The front wheel of each track on our classroom robot is free-running and needs a fixed axle to turn on. One axle a side makes 6,000 a year.

Measure from the side plate's outer face. The plate is 3 mm plywood with a slot 4.5 mm wide and 8.5 mm long, along which the axle is shifted to tension the track and then locked by an M4 x 50 bolt through its middle. The bolt's head bears on the outer end through a washer 9 mm across and 0.8 thick; a 1 mm washer and a 5 mm lock nut sit inside the plate.

The wheel is acetal, 21.6 mm wide, with a 6.2 mm bore and a 10 mm hub. Its middle must run 26 mm from the plate, free to float by 0.2 mm each way.

The load is about 8 N at the wheel's middle, at 200 rpm, dry and indoors.

The axle must be stiff under the bolt's clamp and smooth under a plastic wheel, so I turn it from free-cutting steel bar and blacken it against rust.

It has three steps. A flange 12 mm across and 2 mm thick spreads the clamp on the plywood beside the slot. A 9 mm collar ends 15 mm from the plate and sets the wheel's inner position. The 6 mm journal runs on to 37 mm, which leaves 22 mm between collar and washer for the 21.6 mm wheel. So the bolt can be tight while the wheel stays free.

The bore is 4.2 mm for the M4 bolt, and the wall at the journal is 0.9 mm.

The wheel's 8 N at 26 mm tips the flange with 208 N mm. On its 6 mm radius 35 N of clamp would only just stop it toppling. To keep the whole face seated takes 4 x 208 / 6 = 139 N on a full disc, and up to about twice that where the slot lies under it. The M4 bolt gives about 600 N at 0.5 N m beyond the lock nut's drag, so the axle stays square. Outer edges have 0.3 mm chamfers, so the wheel slides on.

CAD program (build123d, mm):

```python
"""Axle sleeve. Stands on the side plate at z = 0."""

from build123d import *

UP = (Align.CENTER, Align.CENTER, Align.MIN)
TRACK_X = 72.5
DRUM_W = 21.6
JOURNAL_D = 6
COLLAR_D, SLEEVE_BORE, SLEEVE_CHAMFER, IDLER_FLOAT = 9, 4.2, 0.3, 0.2
FLANGE_D, FLANGE_T = 12, 2  # spreads the bolt's pull on the plywood beside the slot
PLY = 3
SIDE_IN = 43.5
SIDE_OUT = SIDE_IN + PLY
SLEEVE_SHOULDER = TRACK_X - DRUM_W / 2 - IDLER_FLOAT - SIDE_OUT
SLEEVE_L = SLEEVE_SHOULDER + DRUM_W + 2 * IDLER_FLOAT

with BuildPart() as sleeve:
    Cylinder(FLANGE_D / 2, FLANGE_T, align=UP)
    Cylinder(COLLAR_D / 2, SLEEVE_SHOULDER, align=UP)
    Cylinder(JOURNAL_D / 2, SLEEVE_L, align=UP)
    rims = sleeve.edges().filter_by(GeomType.CIRCLE).group_by(Axis.Z)
    chamfer([step.sort_by(SortBy.RADIUS)[-1] for step in rims[1:]], SLEEVE_CHAMFER)
    Cylinder(SLEEVE_BORE / 2, SLEEVE_L, align=UP, mode=Mode.SUBTRACT)

result = sleeve.part
```
